This is the coil that goes on first in a seven-slot armature, before any neighbour; two per motor, 200,000 a year. Seven coils in series form a closed ring, tapped at seven commutator hooks. Two brushes feed it in a stator with four poles of 0.25 mWb. We want 23,000 to 29,000 rpm unloaded at 18 V, and at most 30 W lost in the whole winding at 30 A and 20 °C.

Take the coated core's rear face as datum. The core is 32.6 mm long, with teeth 6.4 mm wide and slot mouths 2.6 mm; two wires must pass a mouth together. The slots' coated floors lie 10.6 mm from the shaft's axis. Each slot is shared with another coil. The hooks stand in line with the slots, 13.2 mm behind the datum at 10.6 mm radius, and close on whatever wire is looped through them. The shaft between is 9.9 mm across its coating.

Later coils cross this one, so keep its turns within 3 mm of the core's ends.

Speed fixes the turns. Two paths and six turns a coil make 84 conductors: 84 × 0.00025 × (25,700/60) × 4/2 = 18 V, so 25,700 rpm.

A pole pitch is 7/4 teeth, so the coil spans two. Its ends go to hooks three apart, since (7 − 1)/2 = 3 gives a wave winding with only two paths.

The wire is enamelled copper, 1.0 mm. A coil takes about 0.7 m, or 15.4 milliohms; seven in two paths make 27 milliohms and lose 24 W at 30 A. Two wires measure 2.16 mm over the enamel and pass the mouth.

The turns lie three across and two deep against the tooth's flank, which leaves the rest of the slot to the other coil. Across the core's ends they lie flat, 2.7 mm high. Both leads rise from the middle of the coil and wrap close round the shaft, inside all later coils, before they loop round the far side of their hooks. Bends have a 1.3 mm centre-line radius.

The part in FreeCAD (millimetres):

```python
"""Bottom coil, drawn about the shaft's axis z, with the commutator towards +z.

The coated core's rear face is at z = 51.3; the coil's middle lies on +x.
"""

from math import copysign, cos, radians, sin, tan
import FreeCAD as App
import Part
from FreeCAD import Vector

SLOTS = 7
PITCH = 360 / SLOTS
CORE_Z = 19
SHEET = 0.5
SHEETS = 64
CORE_END = CORE_Z + SHEETS * SHEET
TOOTH_W = 5.8
SKIN = 0.3
COMM_D = 20
SKIM = 0.15
BAR_R = COMM_D / 2 + SKIM
HOOK_Z = 64.5
HOOK_R = 0.48
WIRE_D, LAY, WIRE_BEND_R = 1, 1.08, 1.3  # LAY: over the enamel; the wires lie against each other
ACROSS, LAYERS, FIRST_TURN = 3, 2, 7.9  # six turns round two teeth, from the slot's floor outward
END_RISE, STEP_W = 1.1, 1.8  # an end turn's bend round the core's edge, and its step
START_BAR, FINISH_BAR = -1, 2  # bars counted from the coil's middle: a wave pitch of three
NECK_R = 5.75  # the leads wrap the shaft
START_LEAD = 57, [(-12, -1.4, 58.3), (-50, 0.6, 60.3)]  # height of its rise; then angle, lift off the neck and height
FINISH_LEAD = 58.4, [(25, 0, 58.4), (55, 0, 59.4), (85, 0, 60.4), (115, 0, 61.4)]
LOOP = [(-0.46, 5.1), (0, 0.5), (0, 0)]  # half the wire's loop through a hook, outward and sideways from the eye's middle


def turned(x, y, z, angle):
    """A point turned about the shaft by an angle in degrees."""
    a = radians(angle)
    return Vector(x * cos(a) - y * sin(a), x * sin(a) + y * cos(a), z)


def end_turn(left, right, face, way):
    """Corners of one wire across an end of the core, from its (turn, layer) on +y to that on -y.
    A bottom coil lies flat on the core."""
    corners, half = [], radians(PITCH / 2)
    for (turn, layer), side in ((left, 1), (right, -1)):
        x, z = FIRST_TURN + turn * LAY, face + way * (END_RISE + layer * LAY)
        flank = (TOOTH_W / 2 + SKIN + LAY / 2 + x * sin(half)) / cos(half)
        step = side * STEP_W / 2
        corners += [
            Vector(x, side * (flank + layer * LAY), z),
            Vector(FIRST_TURN + min(left[0], right[0]) * LAY, step, z),
        ][::side]
    return corners


def lead(foot, route, bar):
    """Corners of a lead: up from the middle of its coil, inside all later coils, round the shaft, and round the far side of its hook."""
    rise, wrap = route
    return [
        Vector(foot.x, foot.y, rise),
        *[turned(NECK_R + max(lift, 0), 0, z, angle) for angle, lift, z in wrap],
        *[turned(BAR_R + HOOK_R + x, copysign(y, bar), HOOK_Z, bar * PITCH) for x, y in LOOP],
    ]


def coil_corners():
    places = [(turn, layer) for layer in range(LAYERS) for turn in range(ACROSS)[::-1 if layer % 2 else 1]]
    front, rear = CORE_Z - SKIN, CORE_END + SKIN
    turns = end_turn((-1, 0), places[0], rear, 1)[2:]
    for place, next_place in zip(places, places[1:] + [(-1, LAYERS - 1)]):
        turns += end_turn(place, place, front, -1)[::-1] + end_turn(place, next_place, rear, 1)
    return lead(turns[0], START_LEAD, START_BAR)[::-1] + turns[:-2] + lead(turns[-3], FINISH_LEAD, FINISH_BAR)


def wire_path(corners):
    edges = []
    last = corners[0]
    for before, corner, after in zip(corners, corners[1:], corners[2:]):
        come, go = (corner - before).normalize(), (after - corner).normalize()
        half = come.getAngle(go) / 2
        if (reach := WIRE_BEND_R * tan(half)) > 0.001:
            start, end = corner - come * reach, corner + go * reach
            middle = corner + (go - come).normalize() * (WIRE_BEND_R / cos(half) - WIRE_BEND_R)
            edges += [Part.LineSegment(last, start).toShape(), Part.Arc(start, middle, end).toShape()]
            last = end
    edges.append(Part.LineSegment(last, corners[-1]).toShape())
    return Part.Wire(edges)


def make_coil():
    """Enamelled wire from hook to hook."""
    corners = coil_corners()
    section = Part.Wire(Part.Circle(corners[0], corners[1] - corners[0], WIRE_D / 2).toShape())
    return wire_path(corners).makePipeShell([section], True, False)


bottom = make_coil()

result = bottom
Part.show(result)
```
